Three identical spacers join thin plates in a light quadcopter. One stands upright at the tail between two decks; the other two lie crosswise between the side plates of the camera's cage.

Requirements:
- Hold the plates' facing surfaces 20 mm apart in all three places.
- Take an M3 x 8 screw at each end, through a plate 2 or 2.5 mm thick with a 3.2 mm hole.
- Stay within 5 mm across, since the camera tilts close past one of them.
- The tail one also has an antenna stem tied to its side.
- Withstand crashes and wet grass, and add as little mass as possible.
- 1,500 a year.

A round post with a thread in each end does the job in all three places, so one part serves. I turn it from 6061-T6 bar, which is light and doesn't rust.

The length is 20 mm, straight from the gap. An M3 x 8 screw reaches 6 mm past a 2 mm plate, so each end is tapped 7 mm deep and the screw never bottoms. A 2.5 mm core hole runs right through, which saves mass between the threads.

The outside is 4.5 mm. That leaves 0.75 mm of wall round the thread, and 6.5 mm² of seat against a plate with a 3.2 mm hole. The end chamfers are only 0.1 mm, because a larger one would eat into that narrow seat.

The model, in CadQuery:

```python
"""Long standoff."""

import cadquery as cq

POST_D, POST_LONG, POST_TAPPED, POST_CHAMFER = 4.5, 20, 7, 0.1

result = (
    cq.Workplane("XY")
    .circle(POST_D / 2)
    .extrude(POST_LONG)
    .edges("%CIRCLE")
    .chamfer(POST_CHAMFER)
    .faces(">Z")
    .workplane()
    .hole(2.5)
    # M3 at both ends
    .faces(">Z")
    .workplane()
    .hole(3, POST_TAPPED)
    .faces("<Z")
    .workplane()
    .hole(3, POST_TAPPED)
)
```
